Please design the cap that closes the back of a servo motor against oil mist and dust. It carries no working load, but it is the end that gets knocked.

Take the joint face as z = 0, rearwards positive. The housing in front is 96 mm square with 18 mm corner hollows, and has an 83 mm bore, 5 mm deep. It has M5 threads, 11.2 mm long, at (43, -24.5) and (-43, 24.5); the screws are M5 x 16 and must be reached from behind. Four other screws hold the housing itself; their heads lie in pockets at (43, 24.5) and the points 90° apart, open to the joint and to the outside. A rubber frame 1.2 mm wide and 2 mm high seals the joint. It follows the edge of the inner room, a circle of 41.3 mm radius with an arm into each lobe, and has four ears, 7.6 mm across and 1.4 mm thick, at (42.1, 24) and the points 90° apart.

Inside, the turning shaft reaches z = 27, and loops of signal lead reach about z = 22. Quantity: 20,000 a year.

The shaft sets the depth. At 31 mm long with a 2.6 mm floor, the cover leaves 1.4 mm behind the shaft's end.

I die-cast it in A380, with the gasket's groove in the casting, and machine only the joint face, the chamfer round its edge and the pilot. The pilot is 82.9 mm across and 3 mm long, in four arcs between the room's arms.

The flange keeps the full width for 9.5 mm. Behind it the body narrows to about 77 mm, with slightly crowned sides, so a key reaches the two screws straight from behind. Their heads sit on 6 mm of metal, which puts 10 mm of each screw into the thread.

The groove is 2 mm wide at its floor and 1.5 mm deep. Its walls, and those of the ears' recesses, have 3° of draft a side, as straight ones would drag on the die; the groove so opens to 2.16 mm at the face. It squeezes the rubber by a quarter and is 77% full, so the faces still meet metal to metal. The pilot is cast 83.5 mm across: at 83.7 mm it would overhang the groove's sloping inner wall by 0.07 mm, and 83.5 mm still leaves 0.2 mm a side to turn off. Cored holes take metal out of the four lobes, and the gasket's ears close them.

The model, in CadQuery:

```python
"""Rear cover."""

import math
import cadquery as cq

HALF = 48                      # shaft height, and half the body's width
LOBE = 30                      # half width of the flats between the corner hollows
HOLLOW_R, EDGE_R = 8, 3
COVER_L = 31
DRAFT = 0.9                    # on the castings' outsides
STOCK, GATE_STOCK = 0.5, 0.8   # left on cast faces that are machined; the gate lies in the thicker layer
SEAM_CHAMFER = 0.5
WALL = 3
LUG = (43, 24.5)               # one of the four screws that hold the housing; the cover's two are mirrored from it
COVER_SCREWS = [(LUG[0], -LUG[1]), (-LUG[0], LUG[1])]
CLEAR = {2: 2.4, 3: 3.4, 4: 4.5, 5: 5.5}
SHELL_SPIGOT_D, REAR_SPIGOT_D, COVER_PILOT_D = 86, 66, 83
SLIP = {SHELL_SPIGOT_D: 0.07, REAR_SPIGOT_D: 0.05, COVER_PILOT_D: 0.1}    # off each spigot's diameter
LEAD = 0.5
ROOM_R, ROOM_REACH, ROOM_ARM = 41.3, 43.4, (15.5, 17, 25.4)  # the room inside both
COVER_FLANGE, COVER_SEAT, COVER_NOTCH = 9.5, 6, (38.3, 19.3, 4.5)
COVER_H = 94.8
COVER_HALF = 38.8
COVER_CROWN_R = 280
COVER_WALL, COVER_PILOT_L, COVER_ROOM = 2.6, 3, (0.8, 39.6)  # its room's inset and radius
COVER_CORE, COVER_CORE_D = (42.1, 24), 6.4                   # behind each housing screw
GASKET_GROOVE, GASKET = (0.6, 2.6, 1.5), (1, 2.2, 2)         # from, to and depth, outside the room: squeezed by a quarter, 77% full
GROOVE_DRAFT = 3                                             # a side; the groove and the ears' recesses have their named widths at the floor
GASKET_EAR = (7.6, 3, 1.4)                                   # diameter, neck and thickness; an ear closes each core


def polar(radius, angle):
    return radius * math.cos(math.radians(angle)), radius * math.sin(math.radians(angle))


def turned_by(point, angle):
    (x, y), (c, s) = point, polar(1, angle)
    return x * c - y * s, x * s + y * c


def pinwheel(point):
    return [turned_by(point, angle) for angle in (0, 90, 180, 270)]


def shape(corners):
    """A sketch through corners (x, y) or (x, y, radius)."""
    outline = cq.Workplane("XY").polyline([corner[:2] for corner in corners]).close()
    face = cq.Face.makeFromWires(outline.val())
    for x, y, radius in [corner for corner in corners if len(corner) > 2]:
        nearest = min(face.Vertices(), key=lambda v: math.hypot(v.X - x, v.Y - y))
        face = face.fillet2D(radius, [nearest])
    return face


def disc(diameter, at=(0, 0)):
    return cq.Face.makeFromWires(cq.Wire.makeCircle(diameter / 2, cq.Vector(*at), cq.Vector(0, 0, 1)))


def turned(profile):
    """A profile of (r, z), revolved about z."""
    return cq.Workplane("XZ").polyline(profile).close().revolve(360, (0, 0, 0), (0, 1, 0))


def drafted(sketch, start, end, draft, radius=0):
    """A prism along z that narrows from start to end, where its edge is rounded."""
    prism = cq.Workplane(obj=cq.Solid.extrudeLinear(sketch, cq.Vector(0, 0, end - start), draft)).clean()
    if radius:
        prism = prism.faces(">Z").edges().fillet(radius)
    return prism.translate((0, 0, start))


def body_corners(top=HALF, bottom=HALF, hollow=HOLLOW_R):
    """The body's section: a square with its four corners hollowed."""
    quarter = [(HALF, LOBE, EDGE_R), (LOBE, LOBE, hollow), (LOBE, HALF, EDGE_R)]
    corners = [(*turned_by((x, y), angle), radius) for angle in (0, 90, 180, 270) for x, y, radius in quarter]
    return [(round(x, 6), top if y > HALF - 1 else -bottom if y < 1 - HALF else round(y, 6), radius) for x, y, radius in corners]


def head_pocket(walls, side):
    """The corner of a lobe, cut away round a screw head."""
    x, y, radius = walls
    return shape([(x, side * y, radius), (HALF + 8, side * y), (HALF + 8, side * (LOBE + 5)), (x, side * (LOBE + 5))])


def seam_chamfer(corners):
    """What a chamfer mill takes off the front edge of a section."""
    chips = cq.Workplane("XY").box(3 * HALF, 3 * HALF, SEAM_CHAMFER, centered=(True, True, False))
    return chips.cut(drafted(shape(corners), SEAM_CHAMFER, 0, 45))


def room_sketch(inset=0, radius=None, outer=2.5, inner=1.5):
    """The room in housing and cover: round, with an arm into each lobe beside the screws."""
    pocket_side, screw_side, free_side = (width - inset for width in ROOM_ARM)
    reach, radius = ROOM_REACH - inset, radius or ROOM_R - inset

    def on_circle(y):
        return math.sqrt(radius**2 - y**2), y

    sides = (screw_side, free_side, screw_side, free_side)
    outline = cq.Workplane("XY").moveTo(*on_circle(-screw_side))
    for angle, far, following in zip((0, 90, 180, 270), sides, sides[1:] + sides[:1]):
        for point in ((reach, -far), (reach, pocket_side), on_circle(pocket_side)):
            outline = outline.lineTo(*turned_by(point, angle))
        leave = angle + math.degrees(math.asin(pocket_side / radius))
        arrive = angle + 90 - math.degrees(math.asin(following / radius))
        outline = outline.threePointArc(polar(radius, (leave + arrive) / 2), polar(radius, arrive))
    face = cq.Face.makeFromWires(outline.close().val())
    face = face.fillet2D(outer, [v for v in face.Vertices() if math.hypot(v.X, v.Y) > radius + 0.001])
    return face.fillet2D(inner, [v for v in face.Vertices() if abs(math.hypot(v.X, v.Y) - radius) < 0.001])


def cover_corners():
    return body_corners(COVER_H / 2, COVER_H / 2)


def crowned(half):
    """The room between the cover's two slightly crowned sides."""
    y = HALF + 5
    x = half - COVER_CROWN_R + math.sqrt(COVER_CROWN_R**2 - y**2)
    outline = (
        cq.Workplane("XY")
        .moveTo(x, -y)
        .threePointArc((half, 0), (x, y))
        .lineTo(-x, y)
        .threePointArc((-half, 0), (-x, -y))
        .close()
    )
    return cq.Face.makeFromWires(outline.val())


def gasket_groove():
    """The groove all round the room, with a recess for each ear and its neck; all widen from the floor to the cast face."""
    (start, end, deep), (across, neck, _), (x, y) = GASKET_GROOVE, GASKET_EAR, COVER_CORE
    spread = (GATE_STOCK + deep) * math.tan(math.radians(GROOVE_DRAFT))
    wide, play = end + spread, 0.2 + spread
    half, long = neck / 2 + play, math.hypot(x, y) - ROOM_R - (GASKET[0] + GASKET[1]) / 2
    groove = drafted(room_sketch(-wide, outer=2 + wide, inner=3.2 - wide), -GATE_STOCK, deep, GROOVE_DRAFT)
    groove = groove.cut(drafted(room_sketch(-start, outer=2 + start, inner=3.2 - start), deep, -GATE_STOCK, GROOVE_DRAFT))
    ear = drafted(disc(across + 2 * play), -GATE_STOCK, deep, GROOVE_DRAFT)
    bridge = drafted(shape([(-long, -half), (0, -half), (0, half), (-long, half)]), -GATE_STOCK, deep, GROOVE_DRAFT)
    for angle in (0, 90, 180, 270):
        for recess in (ear, bridge):
            placed = recess.translate((math.hypot(x, y), 0, 0))
            groove = groove.union(placed.rotate((0, 0, 0), (0, 0, 1), angle + math.degrees(math.atan2(y, x))))
    return groove


def cover_pilot():
    """(r, z) of the pilot, from its tip to the face; it stands in four arcs, between the room's arms."""
    r = (COVER_PILOT_D - SLIP[COVER_PILOT_D]) / 2
    return [(r - LEAD, -COVER_PILOT_L), (r, LEAD - COVER_PILOT_L), (r, 0)]


def rear_cover_casting():
    (start, _, deep), tip = GASKET_GROOVE, -COVER_PILOT_L - STOCK
    notch = drafted(head_pocket(COVER_NOTCH, -1), COVER_FLANGE, COVER_SEAT, 3)
    flange = (
        drafted(shape(cover_corners()), -GATE_STOCK, COVER_FLANGE, DRAFT, 1.2)
        .cut(notch)
        .cut(notch.rotate((0, 0, 0), (0, 0, 1), 180))
    )
    dome = shape(cover_corners()).intersect(crowned(COVER_HALF + 0.2)).clean().Faces()[0]
    dome = dome.fillet2D(2.5, [v for v in dome.Vertices() if 36 < abs(v.X) < 39 and abs(v.Y) > 25])
    deep_room = room_sketch(*COVER_ROOM).intersect(crowned(COVER_HALF - COVER_WALL)).clean().Faces()[0]
    casting = (
        flange
        .union(drafted(dome, -GATE_STOCK, COVER_L, DRAFT, 1.5))
        .union(drafted(disc(2 * (ROOM_R + start) - 0.3), -GATE_STOCK, tip, 3))      # pilot, clear of the groove's sloping wall
        .cut(drafted(room_sketch(*COVER_ROOM), tip, COVER_SEAT - 1.8, 1.5))
        .cut(drafted(deep_room, tip, COVER_L - COVER_WALL, 1.5, 1))
        .cut(gasket_groove())
    )
    for at, top in zip(pinwheel(COVER_CORE), 2 * (COVER_FLANGE, COVER_L)):
        casting = casting.cut(drafted(disc(COVER_CORE_D, at), deep, top - WALL, 1.8, 0.8))
    for at in COVER_SCREWS:
        casting = casting.cut(drafted(disc(CLEAR[5] + 0.7, at), -GATE_STOCK, COVER_SEAT, 3))
    return casting


profile, below = cover_pilot(), -COVER_PILOT_L - 1
cover = (
    rear_cover_casting()
    .cut(turned([(0, below), (0, -COVER_PILOT_L), *profile, (2 * HALF, 0), (2 * HALF, below)]))
    .cut(seam_chamfer(cover_corners()))
)

result = cover
```
